This part is the centre of a walking robot's ankle and lets the foot pitch from -30 to 52 degrees and roll by 28 degrees each way; 800 are needed a year. From its centre, two 12 × 28 × 8 ball bearings for roll lie on the fore-and-aft axis, each from 19 to 27 mm out, in blind seats that end at 27 mm, with a 22 mm recess in the floor down to 27.5 mm, while a hardened 12 mm pin, 60 mm long, is pressed through it crosswise and runs in two bearings whose inner faces are 23 mm out, with spacers to fill whatever gap the part leaves. The shin's fork has cheeks 44 mm apart and a web 16.5 mm above the pin's axis, and up to 3.7 kN passes from the pin to the two roll bearings in equal shares, with up to 600 N along their axis, indoors and in the dry.

Each roll bearing takes 1.85 kN, 23 mm from the centre. I turn the cross from 42CrMo4, since both journals lie on one axis, and blacken it.

The journals are 12.01 mm, a light press in the bearings. Behind each is a 15 mm neck whose shoulder, 19 mm out, stops the inner ring. In bending, the neck's inner end is the worst place: 1,850 N × 9 mm / 331 mm³ = 50 MPa, which is low for this steel.

The hub grows to 26 mm, so that 7 mm of metal stands above and below the 12 mm cross hole at its middle. As the hub is round, this thins to 2.3 mm at the hole's ends, so the pin is gripped hardest in the middle. Cones lead down from it to the necks, and the hub still turns under the fork's web. Two milled flats, 20 mm apart, give the spacers square faces; each spacer is then 13 mm long. The cross hole is reamed to 11.97 mm and holds the pin by its press alone, so there is no set screw to work loose.

The part in build123d (millimetres):

```python
"""Ankle cross. Its journals lie along z; the pitch pin crosses them along x."""

import math
from build123d import *

CUT = Mode.SUBTRACT
X, Y, Z = Vector(1, 0, 0), Vector(0, 1, 0), Vector(0, 0, 1)
LEAD = 0.5
PRESS = 0.02
SNUG = 0.01
CROSS_D = 26
CROSS_FLAT = 10
BLOCK_Y = 19


def outline(points, grow=0):
    """A face through corners (u, v) or rounded corners (u, v, radius), with all sides moved out by grow."""
    ring = [Vector(*p[:2]) for p in points]
    sense = math.copysign(1, sum(a.cross(b).Z for a, b in zip(ring, ring[1:] + ring[:1])))
    ends = []
    for k, at in enumerate(ring):
        a, b = (ring[k - 1] - at).normalized(), (ring[(k + 1) % len(ring)] - at).normalized()
        half, convex = math.acos(a.dot(b)) / 2, math.copysign(1, b.cross(a).Z) * sense
        inward = (a + b).normalized()
        at -= inward * (convex * grow / math.sin(half))
        r = points[k][2] + convex * grow if len(points[k]) > 2 else 0
        ends.append((at + a * (r / math.tan(half)), at + inward * (r / math.sin(half) - r), at + b * (r / math.tan(half))) if r > 0 else (at,))
    edges = []
    for this, following in zip(ends, ends[1:] + ends[:1]):
        if len(this) == 3:
            edges.append(Edge.make_three_point_arc(*this))
        if (following[0] - this[-1]).length > 1e-6:
            edges.append(Edge.make_line(this[-1], following[0]))
    return Face(Wire(edges))


def corners(u0, u1, v0, v1, r=0):
    return [(u, v, r) if r else (u, v) for u, v in ((u0, v0), (u1, v0), (u1, v1), (u0, v1))]


def oblong(*sizes):
    return outline(corners(*sizes))


def across(axis, at):
    """The sketch plane square to an axis: (y, z) across x, (x, z) across y, (x, y) across z."""
    return {"x": Plane.YZ.offset(at), "y": Plane.XZ.offset(-at), "z": Plane.XY.offset(at)}[axis]


def pad(sketch, axis, start, end, mode=Mode.ADD):
    """Extrudes one or several sketches along an axis, from start to end."""
    faces = [across(axis, start) * s for s in (sketch if isinstance(sketch, list) else [sketch])]
    extrude(faces, amount=end - start, dir={"x": X, "y": Y, "z": Z}[axis], mode=mode)


def pocket(sketch, axis, start, end):
    pad(sketch, axis, start, end, CUT)


def turned(profile, axis="z", centre=(0, 0)):
    """The solid of a profile (radius, place along the axis), revolved about that axis."""
    along = {"x": X, "y": Y, "z": Z}[axis]
    plane = Plane(across(axis, 0).from_local_coords(centre), z_dir=along, x_dir=across(axis, 0).x_dir)
    return plane * Solid.revolve(Plane.XZ * outline(profile), 360, Axis.Z)


def spin(profile, axis="z", centre=(0, 0), mode=Mode.ADD):
    add(turned(profile, axis, centre), mode=mode)


def drill(places, axis, face, way, *steps, lead=0, point=False):
    """Stepped holes (diameter, depth) from a face, going along the axis (way 1) or against it (-1), with a lead-in chamfer. point: they end in a twist drill's cone."""
    profile, top = [(0, face), (steps[0][0] / 2 + lead, face)], lead
    for d, depth in steps:
        profile += [(d / 2, face + way * top)] * bool(top) + [(d / 2, face + way * depth)]
        top = depth
    add([turned(profile + [(0, face + way * (top + 0.3 * d * point))], axis, p) for p in places], mode=CUT)


ANKLE_BEARING = (12, 28, 8)
TIGHT = 1.5 * PRESS

end = BLOCK_Y + ANKLE_BEARING[2]
journal = (ANKLE_BEARING[0] + SNUG) / 2
half = [(journal - LEAD, end), (journal, end - LEAD), (journal, BLOCK_Y), (7.5, BLOCK_Y), (7.5, 14), (CROSS_D / 2, 10)]
with BuildPart() as cross:
    spin([(0, end), *half, *((r, -z) for r, z in half[::-1]), (0, -end)])
    pocket([oblong(side * CROSS_FLAT, side * 14, -14, 14) for side in (1, -1)], "z", -14, 14)
    drill([(0, 0)], "x", CROSS_FLAT, -1, (ANKLE_BEARING[0] - TIGHT, 2 * CROSS_FLAT), lead=LEAD)

result = cross.part
```
